At the driven end of a worm shaft in a parking robot's clamp, one housing must hold the shaft's bearing and carry the gearmotor. Along the shaft from the face toward the worm, a grease cover of 64 diameter plugs in by 1.6 mm, a 41 mm collar runs at 2 to 6, a floating ball bearing 35 × 62 × 14 sits at 6 to 20, and the gearbox's face must come at 57; its pilot is 80 across and 3 high, with four M6 on a 100 circle. The housing stands on a milled seat 45.5 below the axis and meets a bridge plate 43 above it, with 47 free toward one side and the seat's edge, which stops it, 42.6 toward the other; it bears about 5 kN from the bearing and 180 N m from the motor, 270 at its peak, and 200 are made a year.

Bearing and gearbox must share one axis, so both seats are bored in one solid block of S355, 85 wide and 57 thick.

A lip 45 in bore clears the shaft's collar by 2 mm and leaves the bearing 1 mm to float. Behind it the 62 mm bore runs straight on to the gearbox's pilot, which leaves room for the worm shaft's splined head. A recess of 64.6 takes the cover.

Two M8 threads below and two above, 62 apart, tie the block to seat and bridge. If the lower pair held the motor's peak torque alone, each screw would see 270 N m / 62 mm = 4.4 kN. Two 8 mm dowel holes in the foot keep its place when it is taken out and refitted. Four M6 threads, 14 deep, hold the gearbox.

The model, in build123d:

```python
"""Motor block. The shaft runs along z, from the face toward the worm at z = 0; y is up."""

from collections import namedtuple
from math import cos, radians, sin
from build123d import *

Y = Vector(0, 1, 0)
Z = Vector(0, 0, 1)
BOTH = (1, -1)
PLATE, CLEARANCE = 8, 15
BASE_TOP = CLEARANCE + PLATE
SEAT_DEPTH = 1.5
SEAT_Z = BASE_TOP - SEAT_DEPTH
BRIDGE_Z = 110
LEDGE_Z = 53
SECTOR_T = 28
WORM_Z = LEDGE_Z + SECTOR_T / 2
BLOCK_W = 85
BLOCK_LIP = 5
MOTOR_BLOCK_T = 57
BLOCK_SCREW_X = 31
BLOCK_DOWEL_X = 15
BLOCK_HOLE_Y = 11
HEAD_BEARING = (35, 62, 14)
SPLINE = (6, 21, 25, 5)  # ISO 14: teeth, inside, outside, width
COVER_D = 64
COVER_SEAT = 2
Gearmotor = namedtuple("Gearmotor", "flange corner pilot rim circle screw shaft out key body gearbox frame motor")
CLAMP = Gearmotor(90, 10, 80, 3, 100, 6, SPLINE[1], 27, None, 86, 110, 80, 170)
COARSE = {3: 0.5, 4: 0.7, 5: 0.8, 6: 1, 8: 1.25, 10: 1.5, 12: 1.75}
Bore = namedtuple("Bore", "at along d depth blind tap thread pitch ream sink", defaults=(False, 0, 0, 0, 0, 0))


def frame(at, axis=Z, x=None):
    return Location(Plane(origin=Vector(at), z_dir=axis, x_dir=x))


def polar(r, angle, z=0):
    return Vector(r * cos(radians(angle)), r * sin(radians(angle)), z)


def corners(circle):
    """Four places on a bolt circle, at 45 degrees."""
    return [polar(circle / 2, 45 + 90 * k) for k in range(4)]


def tapped(m, at, along, thread, through=False, pitch=None):
    pitch = pitch or COARSE[m]
    return Bore(Vector(at), along, round(m - pitch + 0.01, 1), thread + (0 if through else 3 * pitch), not through, m, thread, pitch)


def reamed(d, at, along, depth, blind=False):
    return Bore(Vector(at), along, round(d - 0.21, 1), depth, blind, ream=d, sink=round(d) + 1)


def turned(profile):
    """A body of revolution about z from (radius, z) corners."""
    profile = [p for p, q in zip(profile, [*profile[1:], profile[0]]) if p != q]
    return Solid.revolve(Face(Wire.make_polygon([(r, 0, z) for r, z in profile])), 360, Axis.Z)


def drill(holes):
    """Takes drilled, tapped, reamed and countersunk holes out of the part being built."""
    cutters = []
    for h in holes:
        r = (h.tap or h.ream or h.d) / 2
        mouth = [(h.sink / 2, 0), (r, h.sink / 2 - r)] if h.sink else [(r, 0)]
        wall = [(r, h.thread), (h.d / 2, h.thread)] if h.tap and h.blind else []
        last = h.d / 2 if wall else r
        cutters.append(frame(h.at, h.along) * turned([(0, 0), *mouth, *wall, (last, h.depth), (0, h.depth + 0.6 * last * h.blind)]))
    if cutters:
        add(cutters, mode=Mode.SUBTRACT)


def block(x0, x1, y0, y1, z0, z1, mode=Mode.ADD):
    add(Solid.make_box(x1 - x0, y1 - y0, z1 - z0, Plane((x0, y0, z0))), mode=mode)


BLOCK_SPAN = (-BLOCK_W / 2, BLOCK_W / 2, SEAT_Z - WORM_Z, BRIDGE_Z - WORM_Z)
BLOCK_LIP_D, COVER_SEAT_D = 45, COVER_D + 0.6
BLOCK_HOLES = [*(tapped(8, (s * BLOCK_SCREW_X, y, BLOCK_HOLE_Y), way, 16) for s in BOTH for y, way in ((BLOCK_SPAN[2], Y), (BLOCK_SPAN[3], -Y))),
               *(reamed(8.05, (s * BLOCK_DOWEL_X, BLOCK_SPAN[2], BLOCK_HOLE_Y), Y, 12.5, blind=True) for s in BOTH)]
MOTOR_BLOCK_HOLES = BLOCK_HOLES + [tapped(CLAMP.screw, p + MOTOR_BLOCK_T * Z, -Z, 14) for p in corners(CLAMP.circle)]
MOTOR_SEATS = [(HEAD_BEARING[1], BLOCK_LIP), (CLAMP.pilot, MOTOR_BLOCK_T - CLAMP.rim - 1)]
thickness = MOTOR_BLOCK_T
seats = MOTOR_SEATS
holes = MOTOR_BLOCK_HOLES

bore = [(0, 0), (COVER_SEAT_D / 2, 0), (COVER_SEAT_D / 2, COVER_SEAT), (BLOCK_LIP_D / 2, COVER_SEAT), (BLOCK_LIP_D / 2, seats[0][1])]
for (d, floor), mouth in zip(seats, [*(z for _, z in seats[1:]), thickness]):
    bore += [(d / 2, floor), (d / 2, mouth - 0.5), (d / 2 + 0.5, mouth)]
with BuildPart() as housing:
    block(*BLOCK_SPAN, 0, thickness)
    add(turned([*bore, (0, thickness)]), mode=Mode.SUBTRACT)
    drill(holes)

result = housing.part
```
